The last gear stage of a concrete mixer: this part drives a large cast ring of 114 teeth, module 5, under the drum's flange.

- Ratio: 11.4 to 1.
- The ring's teeth point toward this part's axis. Their tips lie 23 mm from it, their roots 34.25 mm. They are 16 mm wide, with their middle at 285 mm from the drum's axis.
- The ring may run 1.5 mm high or low and has 2 mm of backlash.
- Shaft: 20 mm in diameter, with a 5 mm cross hole for a 40 mm long pin.
- Load: 14.6 Nm at 360 rpm, 584 N at the pitch line.
- Open to dust and cement splashes, with little grease.
- 20,000 a year.

The ratio gives 10 teeth and a pitch diameter of 50 mm. So few teeth would be undercut at the root by the hob. A profile shift of 0.4 modules all but avoids that and thickens the root. The tips then stand at 32 mm from the axis, which leaves 2.25 mm to the ring's roots. That is enough when the ring runs 1.5 mm low.

C45 steel suits a small gear whose teeth each work 11 times for every turn of the ring. The blank is turned and reamed in one chucking, then hobbed. A width of 20 mm covers the ring's 16 mm face with 2 mm to spare each side.

The 5 mm pin hole runs through two opposite tooth gaps, so it touches only root fillets and no working flank. The root circle is 41.5 mm across, so the 40 mm pin stays below the teeth.

CAD program (CadQuery, mm):

```python
"""Pinion."""

from math import acos, cos, hypot, pi, radians, sin, tan
import cadquery as cq

MODULE = 5
PRESSURE = 20
PINION_TEETH = 10
PINION_SHIFT = 0.4
PINION_W = 20
PINION_BORE = 20
PINION_PIN = 5
ROOT_R = 2.1
PINION_TIP, PINION_ROOT = (MODULE * (PINION_TEETH / 2 + k + PINION_SHIFT) for k in (1, -1.25))
PINION_PITCH = MODULE * PINION_TEETH / 2
PINION_BASE = PINION_PITCH * cos(radians(PRESSURE))


def tooth_angle(r):
    """Half the angle that a tooth of the pinion fills at radius r."""
    involute = lambda r: tan(acos(PINION_BASE / r)) - acos(PINION_BASE / r)
    return (pi / 2 + 2 * PINION_SHIFT * tan(radians(PRESSURE))) / PINION_TEETH + involute(PINION_PITCH) - involute(max(r, PINION_BASE))


PIN_WAY = (cos(pi / PINION_TEETH), sin(pi / PINION_TEETH), 0)  # the pin lies in two tooth gaps

base, root = PINION_BASE, PINION_ROOT
point = lambda r, side: (r * cos(tooth_angle(r)), side * r * sin(tooth_angle(r)))
radii = [base + (PINION_TIP - base) * (k / 6) ** 1.5 for k in range(7)]
tooth = (
    cq.Workplane("XY")
    .moveTo(*point(root - 1, -1))
    .lineTo(*point(base, -1))
    .spline([point(r, -1) for r in radii[1:]], includeCurrent=True)
    .threePointArc((PINION_TIP, 0), point(PINION_TIP, 1))
    .spline([point(r, 1) for r in radii[-2::-1]], includeCurrent=True)
    .lineTo(*point(root - 1, 1))
    .close()
    .extrude(PINION_W)
)

pinion = cq.Workplane("XY").circle(root).extrude(PINION_W)
for k in range(PINION_TEETH):
    pinion = pinion.union(tooth.rotate((0, 0, 0), (0, 0, 1), 360 * k / PINION_TEETH))
pinion = (
    pinion.edges("|Z")
    .filter(lambda e: hypot(e.Center().x, e.Center().y) < root + 0.1)
    .fillet(ROOT_R)
)
pinion = pinion.faces(">Z").workplane(origin=(0, 0, 0)).hole(PINION_BORE)
pin = (
    cq.Workplane(cq.Plane(origin=(0, 0, PINION_W / 2), normal=PIN_WAY))
    .circle(PINION_PIN / 2)
    .extrude(PINION_TIP, both=True)
)

result = pinion.cut(pin)
```
